A hollow rotary actuator hangs upside down round a fixed column and turns a platter below it. The store of labware stands on that platter and rises round the actuator; its four upright posts turn with it and leave a radius of 132 mm free. We need the piece that ties the actuator's case to the column's head. Both faces are flush at z = 0, and the common axis is the datum.

The case has M6 threads at (±52, ±52). The column head is 58 mm across, with four M6 threads on a 42 mm circle at 45° and a 24 mm bore, out of which a 4 mm lead comes. The actuator's servo stands up from z = 0, starting at x = 63.

The part also holds the home sensor, an M8 × 1 proximity switch with 4 mm range. Its metal flag passes at a radius of 100 mm, with its top at z = −47; the switch belongs on the −x side.

Up to 35 kg hangs here. Expect 20 N m of tipping and 20 N m of twist. Yearly need: 50.

Two flush faces ask for a flat bridge. I cut it by laser from 8 mm 6061, then drill, tap and anodise it.

The body is 124 mm square, which covers the case's screws and ends at x = 62, just short of the servo. On the opposite side it tapers to a nose at x = −112, almost 20 mm clear of the turning posts. The nose carries the M8 × 1 thread for the switch at x = −100, so no separate bracket is needed. Eight turns of thread let the sensor be screwed down to its gap and locked with a nut.

Eight clearance holes take the M6 screws, and a 20 mm hole in the middle passes the lead.

Bending is highest beside the column's screws. There the width is 124 − 2 × 6.6 = 111 mm, and if one section took the whole 20 N m it would see 20,000 / (111 × 8² / 6) = 17 MPa. That is low for 6061.

The model, in CadQuery:

```python
"""Table plate. Its underside, z = 0 in the brief, lies at z = 375 here; the axis is the same."""

import cadquery as cq

CLEARANCE = {2: 2.4, 2.5: 2.9, 3: 3.4, 4: 4.5, 5: 5.5, 6: 6.6, 8: 9, 10: 11, 12: 13.5}
TABLE_TOP = 375
TABLE_SCREWS = (104, 104)
TABLE_PLATE_T = 8
HOME_X = -100
COLUMN_BOLTS = 21

plate = (
    cq.Workplane("XY", origin=(0, 0, TABLE_TOP))
    .polyline([(62, -62), (62, 62), (-62, 62), (HOME_X - 12, 12), (HOME_X - 12, -12), (-62, -62)])
    .close()
    .extrude(TABLE_PLATE_T)
    .edges("|Z and (not <X)")
    .fillet(8)
    .edges("|Z and <X")
    .fillet(10)
)

plate = (
    plate.faces(">Z")
    .workplane(origin=(0, 0, 0))
    .rarray(*TABLE_SCREWS, 2, 2)
    .hole(CLEARANCE[6])
    .polarArray(COLUMN_BOLTS, 45, 360, 4)
    .hole(CLEARANCE[6])
    .pushPoints([(0, 0)])
    .hole(20)
    .pushPoints([(HOME_X, 0)])
    .hole(8)
)

result = plate
```
